A ring is wanted to seal a frozen-sample vial between its cap's flat ceiling and the tube's rim. Measure in mm, down from the ceiling.

- **Inside:** a spigot of 8.9 diameter. A barb begins 1.2 down and grows to 9.3; the ring is pushed over it and must then stay on by itself.
- **Outside:** a seat wall of 11.4 diameter, 1.4 deep.
- **Below:** the tube's rim, diameters 9.5 to 10.5, is 0.95 down when the cap is set. Only the ring stops it there; the cap would meet the tube's shoulder 0.4 further on.

Keep the squeeze between 15 and 30%, and leave the ring room to spread. The cap is tightened at room temperature with at most 0.15 N m. Pressure in the vial then lifts the cap with 8 N, and the joint must not leak.

The ring touches the sample, is stored at −196 °C in vapour, and may be autoclaved at 121 °C. We use 3,000,000 a year.

At 1.2 mm thick, the ring just fills the space above the barb, and the rim squeezes it by 0.25 mm, or 21%. Only the ring stops the cap, so the squeeze follows the torque: it reaches about 28% at 0.15 N m, still under 30%.

Its 8.7 mm bore is 0.2 mm under the spigot, so it grips without glue. Passing the 9.3 mm barb stretches it only 7%. The outside is 10.7 mm. The free section fills 76% of the ring between spigot and seat wall, so the squeezed rubber has somewhere to go. It is also twice as wide as the rim, which bears near its middle.

Silicone of 50 Shore A suits sample contact and the autoclave, and is soft enough for hand torque. It hardens in deep cold, so leak-tightness after freezing has to be tested.

A ring 1.0 mm wide and 1.2 mm thick would distort under a cutting die. It is pressed and cured in a mould instead, parted at half height to keep flash off both flat sealing faces, and tumbled cold.

CAD program (CadQuery, mm):

```python
"""Washer. Z runs up from its lower face, which lies 1.2 below the cap's ceiling."""

import cadquery as cq

THREAD_D = 11.7
THREAD_DEPTH = 0.5  # leaves 0.6 of wall in the neck; formed in the cap by a core that unscrews
THREAD_PLAY = 0.2  # on the diameter, for 0.1 of scatter in each piece
NECK_D = THREAD_D - 2 * THREAD_DEPTH
MOUTH_D = 9.5  # of the tube
BARB_D = MOUTH_D - THREAD_PLAY  # enters the mouth freely and centres the rim on the washer
BARB = 0.2
SPIGOT_D = BARB_D - 2 * BARB
WASHER_T = 1.2
WASHER_OD = NECK_D  # free size
WASHER_ID = SPIGOT_D - 0.2  # free size

washer = (
    cq.Workplane("XY")
    .circle(WASHER_OD / 2)
    .circle(WASHER_ID / 2)
    .extrude(WASHER_T)
)

result = washer
```
